- Sits on a fixed 20 mm axle beside a track roller's bearing. It passes the clamping force on, and a shaft seal runs on it.
- Datum: outer face of the 6204 bearing. The bearing's inner ring is 20 mm in bore and 28.6 mm outside; the parts beyond that turn.
- A 30 × 47 × 7 lip seal with a dust lip turns with the roller, from 1 to 8 mm out. It is pushed on from outside once this part is in place.
- A shim against the frame's cheek bears on it 11 mm out.
- An M12 bolt clamps the stack with about 35 kN.
- The roller turns at about 100 rpm in wet grit.
- 384 a year.

Grit under a seal lip soon cuts a groove in soft steel, and rust does the same. So the sleeve is 420 stainless, turned, hardened, and ground to 30 mm where the lips run.

It is 11 mm long, from bearing to shim. The first millimetre is a nose of only 27 mm. It bears on the 28.6 mm inner ring and stays clear of everything that turns. This nose is also the smallest section: between 27 and the 20.2 mm bore there are 252 mm², so 35 kN presses it to 139 MPa.

The bore has 0.2 mm of play, so the sleeve slides onto the axle by hand. At the outer end the last 2.5 mm taper to 28 mm, and the seal's lips ride up this cone without folding over. The full diameter runs to 8.5 mm, just past the dust lip.

CAD program (CadQuery, mm):

```python
"""Roller spacer."""

import cadquery as cq

SEAL_GAP = 1
ROLLER_W = 108
OVER_SPACERS = 114
WHEEL_SEAL_W, SPACER_D, SPACER_NOSE, SPACER_BORE = 7, 30, 27, 20.2  # a DIN 3760 seal runs on the spacer between bearing and cheek
BEARING_SUNK = WHEEL_SEAL_W + SEAL_GAP


def half_section(*corners):
    """The outline of a round piece about Z, by (diameter, z) corners."""
    return cq.Workplane("XZ").polyline([(d / 2, z) for d, z in corners]).close()


def spacer_length(width):
    return (OVER_SPACERS - width) / 2 + BEARING_SUNK


def bearing_spacer(width):
    """Its nose bears on the inner ring alone; the seal's lips slide on over its cone, and run on its hardened and ground outside."""
    end = spacer_length(width)
    return half_section(
        (SPACER_BORE, 0),
        (SPACER_NOSE, 0),
        (SPACER_NOSE, SEAL_GAP),
        (SPACER_D, SEAL_GAP),
        (SPACER_D, end - 2.5),
        (SPACER_D - 2, end),
        (SPACER_BORE, end),
    ).revolve(360, (0, 0, 0), (0, 1, 0))


result = bearing_spacer(ROLLER_W)
```
